Job: close the top of the winch housing on an X-ray stand, above head height, against dust and hands.

The housing's sheet walls form a rectangle of 396 × 494 mm with 25 mm corners, and end in a level edge. Put the datum 0.4 mm above the middle of that edge plane, x across, y back, z up. Four hexagon posts, 12 mm across flats, rise inside to z = 37 and have M6 threads in their tops. They stand at x = ±100, y = −217 and at x = ±165, y = 210.

Two things inside stand above the edge: the motor, to z = 14, and the end of a brake lever, to z = 29 at x = −152, y = −132. The part carries nothing but itself and a cleaner's cloth. It comes off whenever the winch is serviced. We build 120 stands a year.

This is a large, shallow, unloaded lid, and 120 a year suits vacuum forming: one simple mould, no press tool. ABS in its own dark grey needs no paint, so scratches from service do not show.

The outline follows the housing at 396 × 494 mm with 25 mm corners. The cap is 40 mm high with a 3 mm wall, so its ceiling is at 37 mm and rests on the four posts. That leaves 8 mm over the brake lever.

The walls lean in by 3° to let the sheet off the mould. A 12 mm radius round the top edge keeps it from thinning there. After trimming, four 6.6 mm holes are drilled over the posts for M6 screws. The screws press the crown straight onto the posts, and the thin skirt ends 0.4 mm above the housing's edge, so it takes no clamping force.

CAD program (CadQuery, mm):

```python
"""Column cap."""

import math
import cadquery as cq

CLEAR = {3: 3.4, 4: 4.5, 5: 5.5, 6: 6.6, 8: 9, 10: 11, 12: 13.5}  # clearance holes, ISO 273 medium


def paired(*spots):
    return [(side * x, y) for x, y in spots for side in (-1, 1)]


HEAD_W = 396
HEAD_D = 494
HEAD_R = 25
CAP_H = 40
CAP_EDGE = 12
FORM_DRAFT = 3
CAP_WALL = 3
CAP_POSTS = paired((100, -217), (165, 210))


def drafted(width, depth, radius, height, edge, draft, inset=0):
    """The outside of a vacuum-formed shell, open at z = 0; inset gives its inside."""
    lean = height * math.tan(math.radians(draft))
    outline = (
        cq.Sketch()
        .rect(width - 2 * inset, depth - 2 * inset)
        .vertices()
        .fillet(radius - inset)
    )
    return (
        cq.Workplane("XY")
        .placeSketch(outline)
        .extrude(height - inset, taper=draft)
        .faces(">Z")
        .edges()
        .fillet(min(edge, radius - lean - 1) - inset)
    )


CAP_SHAPE = (HEAD_W, HEAD_D, HEAD_R, CAP_H, CAP_EDGE, FORM_DRAFT)

cap = (
    drafted(*CAP_SHAPE)
    .cut(drafted(*CAP_SHAPE, CAP_WALL))
    .faces(">Z")
    .workplane(origin=(0, 0, 0))
    .pushPoints(CAP_POSTS)
    .hole(CLEAR[6])
)

result = cap
```
